One conductor in a relay socket carries 10 A at 250 V from a screw terminal to a pair of contact springs. Take the terminal's centre, on the face where the wire is clamped, as datum, with x toward the springs: an M3 screw passes through there into a nut 5.8 mm square directly beneath a 0.8 mm pad space, in a pocket 6.0 mm long, whose side walls, 8.8 mm apart, end at that face and hold it down. The springs are riveted with a 1.5 mm rivet at x 33.25, y 0, z 5.05 to both faces of an upright piece that stands across the socket, 4.5 mm wide and high, and enters through a slot 1.0 mm wide; on the way, other terminals' supports leave only a lane between 4.4 and 5.7 mm to one side of the middle, above a floor at z -5.4. Yearly quantity is 300,000, in cabinet air up to 55 °C.

The route is a flat pad, a run along the side lane and an upright tang turned across the socket. All of it folds from one flat blank, so it is stamped from 0.8 mm brass in a progressive die and then tinned. Brass conducts well enough and bends easily, and the springs are separate pieces, so it need not be springy.

The pad is 5.9 mm long with a 3.2 mm hole for the screw. A right-angle bend turns it down into the web, which stands on edge 4.8 to 5.6 mm off the middle and so fits the lane. The band is 3.6 mm wide: 2.9 mm², or 3.5 A/mm² at 10 A. It runs 0.3 mm above the floor, climbs beside the springs and bends 90° inward to form the tang, with a 1.6 mm rivet hole. Inside bend radii are 0.7 mm, close to the thickness, to avoid cracks.

The part in FreeCAD (millimetres):

```python
"""Strip 11."""

import FreeCAD as App
import Part
from FreeCAD import Vector
from math import cos, radians, sin, tan

LOW_TOP, MID_TOP, TOWER_TOP, COIL_TOP = 20.2, 33.3, 46.4, 33.7
CORNER_R = 0.5
BLADE_X = 28.85
BLADE_PITCH = 5.2
COIL_BLADE_X = 52.0
COIL_BLADE_Y = 3.75
ROW_X = [BLADE_X + i * BLADE_PITCH for i in range(3)]
SCREW_L = 6.0
HEAD_H = 2.0
PLATE_H = 1.7
ROOF = 2.6
HEADROOM = 0.4
STRIP_T, STRIP_R, WEB_Y, PAD_HOLE, PAD_L, PAD_END = 0.8, 0.7, 4.8, 3.2, 5.9, 4.9
BAND_W, TANG_Z, TANG_H, JOGGLE_X, JOGGLE_ANGLE = 3.6, 12.8, 4.5, 58.3, 45
CLIP_W = 4.5
RIVET_HOLE = 1.6
RIVET_Z = TANG_Z + TANG_H / 2
LIFT = SCREW_L - PLATE_H - STRIP_T  # the thread leaves the nut here, with the head still short of the roof
PAD_DROP = ROOF + HEADROOM + LIFT + HEAD_H + PLATE_H
TERMINALS = {  # screw x, pad z, side of the web, contact x, contact y
    "11": (6.0, LOW_TOP - PAD_DROP, -1, ROW_X[2], 0),
    "14": (14.8, MID_TOP - PAD_DROP, 1, ROW_X[1], 0),
    "12": (23.3, TOWER_TOP - PAD_DROP, -1, ROW_X[0], 0),
    "A1": (68.4, COIL_TOP - PAD_DROP, 1, COIL_BLADE_X, COIL_BLADE_Y),
    "A2": (78.1, LOW_TOP - PAD_DROP, -1, COIL_BLADE_X, -COIL_BLADE_Y),
}


def rounded_polygon(corners):
    """A face from corners (x, y, radius)."""
    points = [Vector(x, y, 0) for x, y, _ in corners]
    turns = []
    for i, (_, _, radius) in enumerate(corners):
        corner = points[i]
        if radius:
            before = (points[i - 1] - corner).normalize()
            after = (points[(i + 1) % len(points)] - corner).normalize()
            half = before.getAngle(after) / 2
            middle = (before + after).normalize()
            reach = radius / tan(half)
            turns.append((corner + before * reach, corner + middle * (radius / sin(half) - radius), corner + after * reach))
        else:
            turns.append((corner,))
    edges = []
    for turn, following in zip(turns, turns[1:] + turns[:1]):
        if len(turn) == 3:
            edges.append(Part.Arc(*turn).toShape())
        edges.append(Part.LineSegment(turn[-1], following[0]).toShape())
    return Part.Face(Part.Wire(edges))


def strip_layout(name):
    """The upright web's corners (x, z, radius) about the pad's centre, with x toward the contact; the corner where the tang
    leaves it; and the tang's legs, as (degrees of the bend toward the middle, straight length after it)."""
    pad_x, pad_z, _, clip_x, clip_y = TERMINALS[name]
    edge, top, low, r = PAD_L / 2, -STRIP_T - STRIP_R, TANG_Z - pad_z, CORNER_R
    radius, angle = STRIP_R + STRIP_T / 2, radians(JOGGLE_ANGLE)
    if clip_y:  # joggled in to a lengthwise blade
        slant = (WEB_Y + STRIP_T / 2 - COIL_BLADE_Y - 2 * radius * (1 - cos(angle))) / sin(angle)
        straight = JOGGLE_X - 2 * radius * sin(angle) - slant * cos(angle) - clip_x + CLIP_W / 2
        end, legs = pad_x - JOGGLE_X, [(JOGGLE_ANGLE, slant), (-JOGGLE_ANGLE, straight)]
    else:
        end, legs = clip_x - pad_x - radius, [(90, WEB_Y - STRIP_R + CLIP_W / 2)]
    web = [(edge, top, 0), (-edge, top, 0)]
    if pad_z > LOW_TOP:  # down to the tang's level
        web += [(-edge, top - 3, r), (edge - BAND_W, top - 5, r), (edge - BAND_W, low, 2), (end, low, 0), (end, low + TANG_H, 0),
                (edge, low + TANG_H, r)]
    else:  # along the base's floor, and up
        web += [(-edge, top - BAND_W, r), (end, top - BAND_W, 2), (end, low, 0), (end, low + TANG_H, 0),
                (end - BAND_W, low + TANG_H, 2), (end - BAND_W, top, r)]
    return web, (end, low), legs


name = "11"

pad_x, pad_z, side, clip_x, _ = TERMINALS[name]
web, (end, low), legs = strip_layout(name)
bend_z = -STRIP_T - STRIP_R
up = Vector(0, 0, 1)

upright = rounded_polygon(web).rotated(Vector(0, 0, 0), Vector(1, 0, 0), 90)
upright = upright.translated(Vector(0, WEB_Y, 0)).extrude(Vector(0, STRIP_T, 0))

pad_bend = Part.makePlane(PAD_L, STRIP_T, Vector(-PAD_L / 2, WEB_Y, bend_z))
pad_bend = pad_bend.revolve(Vector(0, WEB_Y - STRIP_R, bend_z), Vector(1, 0, 0), 90)

pad = rounded_polygon([
    (PAD_L / 2, WEB_Y - STRIP_R, 0),
    (-PAD_L / 2, WEB_Y - STRIP_R, 0),
    (-PAD_L / 2, -PAD_END, CORNER_R),
    (PAD_L / 2, -PAD_END, CORNER_R),
]).extrude(Vector(0, 0, -STRIP_T))
pad = pad.cut(Part.makeCylinder(PAD_HOLE / 2, 3 * STRIP_T, Vector(0, 0, -2 * STRIP_T)))

# tang
section = Part.Face(Part.makePolygon([
    Vector(end, WEB_Y, low),
    Vector(end, WEB_Y + STRIP_T, low),
    Vector(end, WEB_Y + STRIP_T, low + TANG_H),
    Vector(end, WEB_Y, low + TANG_H),
    Vector(end, WEB_Y, low),
]))
tang = []
radius = STRIP_R + STRIP_T / 2
start, heading = Vector(end, WEB_Y + STRIP_T / 2, RIVET_Z - pad_z), Vector(1, 0, 0)
for angle, length in legs:
    centre = start + heading.cross(up) * (radius if angle > 0 else -radius)
    tang.append(section.revolve(centre, up, -angle))
    section = section.rotated(centre, up, -angle)
    heading = App.Rotation(up, -angle).multVec(heading)
    tang.append(section.extrude(heading * length))
    section = section.translated(heading * length)
    start = section.CenterOfMass

strip = upright.multiFuse([pad_bend, pad] + tang).removeSplitter()

# the two short edges at the tang's end
end_edges = [e for e in strip.Edges
             if abs(e.Length - STRIP_T) < 1e-3 and abs((e.CenterOfMass - start).Length - TANG_H / 2) < 1e-3]
strip = strip.makeFillet(CORNER_R, end_edges)

across = heading.cross(up)
rivet = start - heading * (CLIP_W / 2)
strip = strip.cut(Part.makeCylinder(RIVET_HOLE / 2, 2 * STRIP_T, rivet - across * STRIP_T, across))

if side < 0:
    strip = strip.mirror(Vector(0, 0, 0), Vector(0, 1, 0))
if clip_x < pad_x:
    strip = strip.mirror(Vector(0, 0, 0), Vector(1, 0, 0))

result = strip
Part.show(result)
```
